This lid closes the filling neck of an adsorption tower and holds down the springs that keep its pellets still. Yearly need: 300, two per machine.

Zero is the top face of the neck's flange. The flange is 310 mm across, with eight M16 threads on a 275 mm circle, the first at 22.5°. Its O-ring lies between diameters 226.8 and 240 mm, and the faces touch.

Three springs, 60 mm outside, stand 62 mm off the axis at 30°, 150° and 270°. Their feet are 58 mm below zero, and each gives 593 N at 62 mm length. The neck's bore is 196 mm.

The gas leaves on the axis by an elbow with a G3/4 stud, 14 mm long, pointing to 270°. A relief valve and a gauge fitting have G1/4 studs, 10 mm long. Pressure reaches 1.1 MPa and cycles 257,000 times a year.

At 1.1 MPa the gas lifts the lid with 1.1 x π/4 x 240² = 49.8 kN, and the springs add 1.8 kN. Eight bolts share that, 6.4 kN each.

A flat disc 22 mm thick carries it. Treated as a plain plate held at the bolt circle, it sees 1.24 x 1.1 x 137.5² / 22² = 53 MPa in the middle. The central port about doubles that, still under a third of the yield of P355. The thickness also takes the full 14 mm of the elbow's stud.

The disc is cut from plate and turned, which gives the flat face the O-ring needs.

Three seats, 62 mm wide and 4 mm deep, centre the springs and make up their 62 mm length. They end 93 mm from the axis, inside the neck's bore and clear of the seal. The two G1/4 ports sit between them at 90° and 210°, away from the elbow's pipe.

CAD program (FreeCAD, mm):

```python
"""Tower lid."""

import math
import FreeCAD as App
import Part
from FreeCAD import Vector

CLEAR = {3: 3.4, 4: 4.5, 5: 5.5, 6: 6.6, 8: 9, 10: 12, 16: 17.5}  # ISO 273 holes, by the screw's size
G34 = (26.441, 1.814)
G14 = (13.157, 1.337)
FLANGE_D, FLANGE_T, FLANGE_PCD, FLANGE_BOLTS, FLANGE_M, FLANGE_Z = 310, 22, 275, 8, (16, 2), 1378
MESH_T = 1
MAT_T = 10
PRESS_T = 5
BED_TOP = 1326
HOLD_R = 62
LID_PORT_R = 56
SPRING_SEAT = 4
LID_Z = FLANGE_Z + FLANGE_T
PRESS_Z = BED_TOP + MAT_T + MESH_T
BED_SPRING = dict(wire=5, outer=60, active_coils=6, free_length=155, fitted_length=LID_Z + SPRING_SEAT - PRESS_Z - PRESS_T)  # three give 1780 N, and 1080 N once the bed has settled by 1%
SPRING_SEAT_D = BED_SPRING["outer"] + 2
CENTRE = [(0, 0)]


def polar(r, angle):
    return r * math.cos(math.radians(angle)), r * math.sin(math.radians(angle))


def ring(r, count, start=0):
    return [polar(r, start + 360 * k / count) for k in range(count)]


def hole(d, start, end, at=CENTRE):
    return [Part.makeCylinder(d / 2, end - start, Vector(x, y, start)) for x, y in at]


FLANGE_HOLES, SPRING_SEATS = ring(FLANGE_PCD / 2, FLANGE_BOLTS, 180 / FLANGE_BOLTS), ring(HOLD_R, 3, 30)
LID_PORTS = [polar(LID_PORT_R, a) for a in (90, 210)]  # relief valve, gauge line

part = Part.makeCylinder(FLANGE_D / 2, FLANGE_T)
part = part.makeChamfer(1, [e for e in part.Edges if isinstance(e.Curve, Part.Circle)])
part = part.cut(
    hole(CLEAR[FLANGE_M[0]], 0, FLANGE_T, at=FLANGE_HOLES)
    + hole(G34[0], 0, FLANGE_T)
    + hole(G14[0], 0, FLANGE_T, at=LID_PORTS)
    + hole(SPRING_SEAT_D, 0, SPRING_SEAT, at=SPRING_SEATS)
)

result = part
Part.show(result)
```
